Each thruster of an underwater vehicle needs a housing that guides the water, holds the motor and bolts to the frame. z runs with the flow from the inlet.
- Propeller: radius 32, blades about z 21.5; its hub, radius 15, ends at z 32.3, two screw heads within radius 10.4 at z 33.7, and a boss of 8 diameter at z 35.
- The motor comes in from the inlet on four struts at 0, 90, 180 and 270 degrees. Their feet reach radius 34.3 and z 11, and narrow from 4.6 to 4.2 mm. Countersunk 2.2 mm screws enter them at z 7.5, at 0, 90 and 270 degrees.
- Mounting plate at 180 degrees, 38 from the axis: four M3 screws, 17 x 17, centred on z 22.5, into inserts 4 x 4.
- Thrust 29 N either way; fresh and sea water.
- The hub needs a streamlined tail.
- 2,000 a year.

At 2,000 a year a mould pays, and it lets duct, tail cone and vanes be one piece. I choose polycarbonate for its toughness against stones and knocks.

The bore is narrowest at z 33, radius 33, and opens both ways from there, so the two mould halves meet at the throat. At the blades that leaves about 1.1 mm of tip clearance. The inlet edge is rounded, and the wall thins from 3 mm at the inlet to 1.1 at the outlet lip.

Behind the throat four vanes, set between the struts, carry a hollow pointed cone, which gives the turning boss room. Four slots, open to the inlet, take the strut feet with 0.05 mm of play, so torque and reverse thrust bear on the slots. Forward thrust pulls the struts toward the inlet and rests on the screws. Those at 90 and 270 degrees stand in line with the axis and take about 15 N each; the one at 0 has no partner opposite and takes almost none.

The foot is a flat pad 26 mm wide. Thrust tips it with 29 x 38 = 1.1 N m, or about 32 N on each of two inserts. A slide forms their seats and four shallow pockets, two between the inserts and two nearer the inlet.

CAD program (build123d, mm):

```python
"""Duct."""

import functools
from math import cos, radians, sin, tan
from build123d import *

TAPPING_CLEAR = 2.5
SUNK_HEAD_D = 4.4
DRAFT = 0.7
DUCT_LEN, DUCT_R, DUCT_OUTLET_R, DUCT_LIP = 45, 36.4, 35.3, 1.1
DUCT_THROAT_R, DUCT_THROAT_Z, DUCT_BELL = 33, 33, 1.6
BAND_H, BAND_STEP, RIB_R, RIB_END = 13.5, 0.2, 37.4, 43
SCREW_PAD_W, THIN_RIB_W, THIN_RIB_ANGLE, WIDE_RIB_W = 8, 1.4, 6.5, 4.4
FOOT_R, FOOT_W, FOOT_LEN, FOOT_HOLES, FOOT_POCKET = 38, 26, 36, 17, 6.5
INSERT_D, INSERT_LEN = 4, 4
BODY_R = 15
SHELL = 2
TAIL_TIP_Z = 67.5
VANE_T, VANE_TOP_T = 2.4, 1.1
HUB_Z, STRUT_T, STRUT_SCREW_Z = (4, 11), 3, 7.5
STRUT_SCREW_ANGLES = (0, 90, 270)
STRUT_FOOT = (8, 4.6)
SLOT_DEPTH, SLOT_PLAY, SLOT_DRAFT = 1, 0.05, 2  # the struts seat in four slots of the duct
PROP_R = 32
SIDES = (1, -1)
BASE = (Align.CENTER, Align.CENTER, Align.MIN)


def polar(radius, angle):
    return radius * cos(radians(angle)), radius * sin(radians(angle))


def grid(width, length, x=0, y=0):
    return [(x + i * width / 2, y + k * length / 2) for k in (-1, 1) for i in SIDES]


def taper(length, angle=DRAFT):
    return length * tan(radians(angle))


FOOT_PATTERN = grid(FOOT_HOLES, FOOT_HOLES, y=DUCT_LEN / 2)


def outline(points, plane=Plane.XY):
    """A closed sketch through (x, y) or (x, y, corner radius)."""
    corners = [p[:2] for p in points]
    if sum(a[0] * b[1] - a[1] * b[0] for a, b in zip(corners, corners[1:] + corners[:1])) < 0:
        corners.reverse()
    with BuildSketch(plane) as sketch:
        Polygon(*corners, align=None)
        for x, y, radius in (p for p in points if len(p) > 2):
            fillet(sketch.vertices().sort_by_distance((x, y, 0))[0], radius)
    return sketch.sketch


def half_section(*points):
    """A turned piece's section through (radius, z)."""
    return outline(points, Plane.XZ)


def rod(d, start, end, mode=Mode.ADD):
    start, end = Vector(start), Vector(end)
    with Locations(Plane(start, z_dir=end - start)):
        Cylinder(d / 2, (end - start).length, align=BASE, mode=mode)


def hole(d, start, end):
    rod(d, start, end, Mode.SUBTRACT)


def cone(d, end_d, start, end, mode=Mode.ADD):
    start, end = Vector(start), Vector(end)
    with Locations(Plane(start, z_dir=end - start)):
        Cone(d / 2, end_d / 2, (end - start).length, align=BASE, mode=mode)


def block(xs, ys, zs, mode=Mode.ADD):
    with Locations((sum(xs) / 2, sum(ys) / 2, sum(zs) / 2)):
        Box(*(abs(b - a) for a, b in (xs, ys, zs)), mode=mode)


def about(size, centre=0):
    return centre - size / 2, centre + size / 2


def fin(angle, rows, mode=Mode.ADD):
    """A radial rib through rows of (z, inner radius, outer radius, width)."""
    loft([Rot(0, 0, angle) * outline([(r0, -w / 2), (r1, -w / 2), (r1, w / 2), (r0, w / 2)], Plane.XY.offset(z)) for z, r0, r1, w in rows], ruled=True, mode=mode)


def duct_bore(z):
    return DUCT_THROAT_R + taper(DUCT_THROAT_Z - z)


def strut_end(z, play=0):
    """Outer radius and width of a strut's foot from z 5.5, where it is widest, to its end; with play, of its slot."""
    return duct_bore(z) + SLOT_DEPTH + play, STRUT_FOOT[1] + 2 * (play - taper(z - HUB_Z[0] - STRUT_T / 2, SLOT_DRAFT))


def ogive(radius, z, tip_z):
    """Half section of a pointed cone that leaves its base with a little draft."""
    with BuildSketch(Plane.XZ) as sketch:
        with BuildLine():
            Polyline((0, tip_z), (0, z), (radius, z))
            Bezier((radius, z), (0.98 * radius, z + 0.65 * (tip_z - z)), (0, tip_z))
        make_face()
    return sketch.sketch


@functools.cache
def duct_shell():
    """Duct, vanes and tail cone as the two mould halves shape them."""
    band, inner = DUCT_R - taper(BAND_H), DUCT_OUTLET_R - DUCT_LIP / 2
    with BuildPart() as duct:
        revolve(half_section((0, 0), (DUCT_R, 0), (band, BAND_H), (band - BAND_STEP, BAND_H), (DUCT_OUTLET_R, DUCT_LEN), (0, DUCT_LEN)), Axis.Z)
        for angle in range(45, 360, 90):
            fin(angle, [(0, inner, RIB_R, WIDE_RIB_W), (BAND_H, inner, RIB_R - 0.2, WIDE_RIB_W - 0.4), (RIB_END, inner, DUCT_OUTLET_R - 0.1, WIDE_RIB_W - 1.2)])
        for angle in STRUT_SCREW_ANGLES:
            fin(angle, [(0, inner, RIB_R, SCREW_PAD_W), (BAND_H + 0.5, inner, RIB_R - 0.2, SCREW_PAD_W - 0.4)])
            for side in SIDES:
                fin(angle + side * THIN_RIB_ANGLE, [(0, inner, RIB_R + 0.5, THIN_RIB_W + 0.5), (BAND_H + 1, inner, RIB_R + 0.3, THIN_RIB_W + 0.15), (RIB_END, inner, DUCT_OUTLET_R - 0.1, THIN_RIB_W - 0.5)])
        fin(180, [(0, DUCT_THROAT_R - 1, FOOT_R, FOOT_W), (FOOT_LEN, DUCT_THROAT_R - 1, FOOT_R, FOOT_W - 2 * taper(FOOT_LEN))])
        revolve(half_section((0, -1), (DUCT_R - 1, -1), (DUCT_R - 1, 0), (duct_bore(0), 0, DUCT_BELL), (DUCT_THROAT_R, DUCT_THROAT_Z),
                             (DUCT_OUTLET_R - DUCT_LIP, DUCT_LEN), (0, DUCT_LEN)), Axis.Z, mode=Mode.SUBTRACT)
        for angle in range(0, 360, 90):
            fin(angle, [(z, PROP_R, *strut_end(z, SLOT_PLAY)) for z in (0, HUB_Z[1])], Mode.SUBTRACT)
        revolve(ogive(BODY_R, DUCT_THROAT_Z, TAIL_TIP_Z), Axis.Z)
        for angle in range(45, 360, 90):
            fin(angle, [(DUCT_THROAT_Z, BODY_R / 2, inner, VANE_T), (DUCT_LEN - 0.5, BODY_R / 2, inner, VANE_TOP_T)])
        revolve(ogive(BODY_R - SHELL, DUCT_THROAT_Z, TAIL_TIP_Z - 1.5 * SHELL), Axis.Z, mode=Mode.SUBTRACT)
    return duct.part


@functools.cache
def foot_cores():
    """Seats of the four inserts, and four pockets between them and nearer the inlet, which a slide draws"""
    with BuildPart() as cores:
        for y, z in FOOT_PATTERN:
            rod(INSERT_D, (-FOOT_R, y, z), (INSERT_LEN + 0.2 - FOOT_R, y, z))
        for y, z in grid(FOOT_HOLES - 3, FOOT_HOLES, y=(DUCT_LEN - FOOT_HOLES) / 2):
            block((-FOOT_R, SHELL - FOOT_R), about(FOOT_POCKET, y), about(FOOT_POCKET, z))
    return cores.part


with BuildPart() as duct:
    add(duct_shell())
    add(foot_cores(), mode=Mode.SUBTRACT)
    for angle in STRUT_SCREW_ANGLES:
        hole(TAPPING_CLEAR, (*polar(PROP_R, angle), STRUT_SCREW_Z), (*polar(RIB_R, angle), STRUT_SCREW_Z))
        cone(SUNK_HEAD_D + 0.2, 0.2, (*polar(RIB_R, angle), STRUT_SCREW_Z), (*polar(RIB_R - SUNK_HEAD_D / 2, angle), STRUT_SCREW_Z), Mode.SUBTRACT)

result = duct.part
```
